The deck is the top of a robot track's carriage, 950 x 840 mm, and carries the arm's riser. From its centre: the riser stands on it about a point 145 mm to the left, with four M16 screws on 570 x 666 mm and two 12 mm dowels at opposite corners of a 340 mm square. Side plates 25 mm wide support the long edges. Each takes five M12 screws from above at 215 mm pitch, eight from below at ±100, ±272, ±328 and ±460 mm, and 10 mm dowels at ±300 mm. A lubricator needs two M8 screws, 110 mm apart, 370 mm to the right and 55 mm from the rear edge. Three 4 mm oil tubes cross beneath at -160 mm, above a fixed cover 8 mm under the deck. An emergency stop pulls one side up with 47 kN, 340 mm out. Sixty a year.

Riser and side plates both need flat, parallel faces, so the deck is normalised S235 plate, milled all over to 25 mm.

Strength alone would allow little less. The pull pries at the side plate, 67.5 mm further out, with 3.2 kN·m. It comes in through two of the riser's screws, and the left one is only 45 mm from the deck's end: spread at 45° to the side plate, half the moment falls there on 120 mm of length, which makes about 127 MPa, where S235 of this thickness yields at 225 MPa. The screws set the thickness. The upper M12 heads are sunk 13 mm, so that the top stays flat, and keep 12 mm of steel beneath them. The lower M12 threads are 17 mm deep and stay blind, so no swarf enters. The riser's M16 threads use the full 25 mm.

A groove 48 mm wide and 5 mm deep underneath takes the oil tubes, so they do not use up the gap over the cover. Three M5 threads in it hold their saddles.

The riser's dowel holes are 15 mm deep and 0.03 mm under size, so the dowels stay put when the riser is lifted off.

The model, in CadQuery:

```python
"""Deck."""

import cadquery as cq

DECK_L, DECK_W, DECK_T = 950, 840, 25
SIDE_T = 25
DECK_SCREW_PITCH, DECK_SCREWS = 215, 5
DOWEL_X = 300
DOWEL_GRIP = 15
TIE_X = (100, 272, 328, 460)
TIE_THREAD = 17
DUCT_X, DUCT_W, DUCT_IN_SIDE, DUCT_IN_DECK, POCKET_R = -160, 48, 18, 5, 7  # way for the oil tubes
SIDE_Y = (DECK_W - SIDE_T) / 2
DUCT_L = DECK_W - 2 * (SIDE_T - DUCT_IN_SIDE)
RISER_X = -145
RISER_SCREWS = (570, 666)
RISER_DOWEL = 170
PUMP_X = 370
STAND_SCREW_PITCH = 110
STAND_SCREW_IN = 55
SADDLE_REACH = 14
SADDLE_PITCH = 300
PITCH = {5: 0.8, 6: 1, 8: 1.25, 10: 1.5, 12: 1.75, 16: 2, 20: 2.5}
TAP_DRILL = {5: 4.2, 6: 5, 8: 6.8, 10: 8.5, 12: 10.2, 16: 14, 20: 17.5}
CLEARANCE = {5: 6.6, 6: 6.6, 8: 9, 10: 11, 12: 13.5, 16: 17.5}
COUNTERBORE = {6: 11, 8: 15, 10: 18, 12: 20, 16: 26}
LEAD_IN = 0.5
PRESS, DRIVE_FIT = 0.03, 0.01  # a dowel's tight hole is reamed so much under size, and a long one's through a screwed-up stack so much
UP, DOWN = (0, 0, 1), (0, 0, -1)


def row(count, pitch, middle=0):
    return [middle + (k - (count - 1) / 2) * pitch for k in range(count)]


def pair(pitch, middle=0):
    return row(2, pitch, middle)


def both_ways(places):
    return sorted(side * x for x in places for side in (-1, 1))


def grid(xs, ys):
    return [(x, y) for x in xs for y in ys]


def mouths(body, at, z=DECK_T, along=DOWN):
    """The places of holes at height z, ready to be drilled that way."""
    plane = cq.Plane(origin=(0, 0, z), xDir=(1, 0, 0), normal=(0, 0, -along[2]))
    points = [(x, -along[2] * y) for x, y in at]
    return body.copyWorkplane(cq.Workplane(plane)).pushPoints(points)


def reamed(body, d, at, depth):
    return mouths(body, at).cskHole(d, d + 2 * LEAD_IN, 90, depth)


def tapped_blind(body, size, at, depth, z=DECK_T, along=DOWN, run_out=3):
    """Blind threads, with run_out pitches drilled under them."""
    body = mouths(body, at, z, along).hole(size, depth)
    return mouths(body, at, z, along).hole(TAP_DRILL[size], depth + run_out * PITCH[size])


DECK_SCREW_X = row(DECK_SCREWS, DECK_SCREW_PITCH)
TIE_SCREW_X = both_ways(TIE_X)
RISER_DOWEL_AT = [(-RISER_DOWEL, -RISER_DOWEL), (RISER_DOWEL, RISER_DOWEL)]

part = cq.Workplane("XY").box(DECK_L, DECK_W, DECK_T, centered=(True, True, False))
duct = (
    cq.Workplane("XY", origin=(DUCT_X, 0, 0))
    .box(DUCT_W, DUCT_L, DUCT_IN_DECK, centered=(True, True, False))
    .edges("|Z")
    .fillet(POCKET_R)
)
part = part.cut(duct)

# side
part = mouths(part, grid(DECK_SCREW_X, pair(2 * SIDE_Y))).cboreHole(CLEARANCE[12], COUNTERBORE[12], 13, DECK_T)
# riser
part = mouths(part, grid(pair(RISER_SCREWS[0], RISER_X), pair(RISER_SCREWS[1]))).hole(16, DECK_T)
# riser dowel
part = reamed(part, 12 - PRESS, [(RISER_X + x, y) for x, y in RISER_DOWEL_AT], DOWEL_GRIP)
# pump
part = tapped_blind(part, 8, grid(pair(STAND_SCREW_PITCH, PUMP_X), [DECK_W / 2 - STAND_SCREW_IN]), 17)
# saddle
part = tapped_blind(part, 5, grid([DUCT_X - SADDLE_REACH], row(3, SADDLE_PITCH)), 9, DUCT_IN_DECK, UP)
# tie
part = tapped_blind(part, 12, grid(TIE_SCREW_X, pair(2 * SIDE_Y)), TIE_THREAD, 0, UP, run_out=2)
# side dowel
part = reamed(part, 10 - DRIVE_FIT, grid(pair(2 * DOWEL_X), pair(2 * SIDE_Y)), DECK_T)  # the dowels lie flush

result = part
```
